A home battery shows its charge through a smoked panel, on which only lit signs may be seen. This part leads the light of each sign from the lamp board to a frosted film. Millimetres, from the display's centre.

- Space: a window 198 x 52, corner radius 3, entered from behind. Film and board are 4.75 apart.
- Digits, in strokes 2.6 wide: a "1" at -25.3, and two full digits, 23 x 35, at -6.5 and 23.
- Percent sign at 49.5, 14 below the middle.
- Battery sign, 21 wide, at -78: three bars 2.6 high at -0.5, 4.5 and 9.5, and a field 8 high at 16.5.
- Status lamps at 90, heights 15.5, 0.5 and -14.5; the largest is 9.5 x 10.
- Each stroke is lit by itself, and no light may leak into the next.
- 20,000 a year, flame class V0.

Light leaks wherever a wall stops short, so each of the 26 strokes and fields gets a cell of its own that is closed from the board to the film. The mask is therefore 4.75 mm deep, the full distance. It is moulded in black PC-ABS, which lets no light through its walls.

A solid block of that depth would sink and warp. Instead a face plate 1.8 mm thick holds all signs together, and only the walls round them run back to the board. They are mostly about 1.8 mm thick as well. The middles of the full digits are cored out from behind for the same reason. Between neighbouring cells at least 1.5 mm remains.

The cells widen by 1° toward the film, so that the mould's cores draw out; a stroke of 2.6 mm grows to just under 2.8.

The plate measures 197 x 51 mm and so has 0.5 mm of play all round in the window. It is glued to the film, and the board closes the cells behind.

CAD program (build123d, mm):

```python
"""Light mask. Its face is z = 0. Each stroke has a cell of its own, walled in from the display board to the diffuser."""

from build123d import *

def corners(u, v, centre=(0, 0)):
    return [(centre[0] + a * u, centre[1] + b * v) for a in (-1, 1) for b in (-1, 1)]


def spaced(count, pitch):
    return [(k - (count - 1) / 2) * pitch for k in range(count)]


def shifted(points, u, v):
    return [(a + u, b + v) for a, b in points]


DRAFT = 1
ROOT_R = 0.6
DISPLAY_WINDOW = (198, 52, 3)
DIGIT_X, DIGIT_W, DIGIT_H, STROKE = (-34.5, -6.5, 23), 21, 35, 2.6
BATTERY_SIGN, PERCENT_SIGN, ICON_X, ICON_Z = (-78, 9), (49.5, -14), 90, (15.5, 0.5, -14.5)
DIGIT_ACROSS, DIGIT_UP = (DIGIT_W - STROKE) / 2, (DIGIT_H - STROKE) / 2
UPRIGHTS = [(DIGIT_X[0] + DIGIT_ACROSS, z) for z in spaced(2, DIGIT_UP)] + [p for x in DIGIT_X[1:] for p in corners(DIGIT_ACROSS + 1, DIGIT_UP / 2, (x, 0))]
CROSSBARS = [(x, z) for x in DIGIT_X[1:] for z in spaced(3, DIGIT_UP)]
SIGN_W, SIGN_HEAD, SIGN_BARS = 21, (0, 7.5), [(0, z - 4.5) for z in spaced(3, 5)]
LAMPS = [((SIGN_W, 8, 2.5), *shifted([SIGN_HEAD], *BATTERY_SIGN)), *zip([(8, 9, 1.5), (5.5, 8, 1), (9.5, 10, 4.5)], [(ICON_X, z) for z in ICON_Z])]  # size, place
PERCENT_SLANT, PERCENT_DOTS = 52, [(-3.8, 2.4), (3.8, -2.4)]
MASK_DEPTH = 4.75
MASK_WALL = 1.8
CUT = Mode.SUBTRACT
MIDDLE = ((0, 0),)


def level(z):
    return Plane.XY.offset(z)


def grown(size, by):
    """A rounded rectangle's width, height and radius, larger by so much all round."""
    return size[0] + 2 * by, size[1] + 2 * by, max(size[2] + by, 0.5)


def plates(plane, w, h, r=0, at=MIDDLE):
    with BuildSketch(plane) as sketch:
        with Locations(*at):
            if 2 * r >= min(w, h):
                SlotOverall(max(w, h), min(w, h), rotation=0 if w > h else 90)
            elif r:
                RectangleRounded(w, h, r)
            else:
                Rectangle(w, h)
    return sketch.sketch


def hollow(sketch, depth, draft, r):
    """What a mould's core leaves free: drafted, with a radius round its floor."""
    with BuildPart() as core:
        extrude(sketch, depth, taper=draft)
        fillet(core.edges().group_by(Axis((0, 0, 0), sketch.faces()[0].normal_at() * depth))[-1], r)
    return core.part


def feet(piece, plane):
    """The edges round the ribs and bosses that stand on a piece's faces in this plane."""
    floors = [face for face in piece.faces().filter_by(plane) if abs(plane.to_local_coords(face.center()).Z) < 1e-4]
    return [edge for floor in floors for wire in floor.inner_wires() for edge in wire.edges()]


def display_signs(plane):
    """Two and a half digits, percent sign, battery sign and three status lamps."""
    with BuildSketch(plane) as signs:
        with Locations(*UPRIGHTS):
            SlotOverall(DIGIT_UP - STROKE, STROKE, rotation=90)
        with Locations(*CROSSBARS):
            SlotOverall(2 * DIGIT_ACROSS - STROKE, STROKE)
        with Locations(*shifted(SIGN_BARS, *BATTERY_SIGN)):
            SlotOverall(SIGN_W, STROKE)
        with Locations(PERCENT_SIGN):
            SlotOverall(13, 1.6, rotation=PERCENT_SLANT)
            with Locations(*PERCENT_DOTS):
                Circle(2)
        for size, at in LAMPS:
            with Locations(at):
                RectangleRounded(*size)
    return signs.sketch


digit, eye = (DIGIT_W + 2, DIGIT_H, 1), (DIGIT_W - 2 * STROKE - 2 * MASK_WALL + 2, DIGIT_UP - STROKE - 2 * MASK_WALL, 1.5)
low, high = SIGN_BARS[0][1] - STROKE / 2, SIGN_HEAD[1] + LAMPS[0][0][1] / 2
blocks = [((STROKE, DIGIT_H - 2 * STROKE, 1), (UPRIGHTS[0][0], 0)), *[(digit, (x, 0)) for x in DIGIT_X[1:]], ((11.5, 10.5, 1), PERCENT_SIGN),
          ((SIGN_W, high - low, 1.5), (BATTERY_SIGN[0], BATTERY_SIGN[1] + (high + low) / 2)), *LAMPS[1:]]
with BuildPart() as mask:
    extrude(plates(level(0), *grown(DISPLAY_WINDOW, -0.5)), -MASK_WALL, taper=DRAFT)
    for size, at in blocks:
        extrude(plates(level(-MASK_WALL), *grown(size, MASK_WALL), [at]), MASK_WALL - MASK_DEPTH, taper=DRAFT)
    fillet(feet(mask, level(-MASK_WALL)), ROOT_R)
    add(hollow(plates(level(-MASK_DEPTH), *eye, [(x, z) for x in DIGIT_X[1:] for z in spaced(2, DIGIT_UP)]), MASK_DEPTH - MASK_WALL, DRAFT, ROOT_R), mode=CUT)
    extrude(display_signs(level(-MASK_DEPTH)), MASK_DEPTH, taper=-DRAFT, mode=CUT)

result = mask.part
```
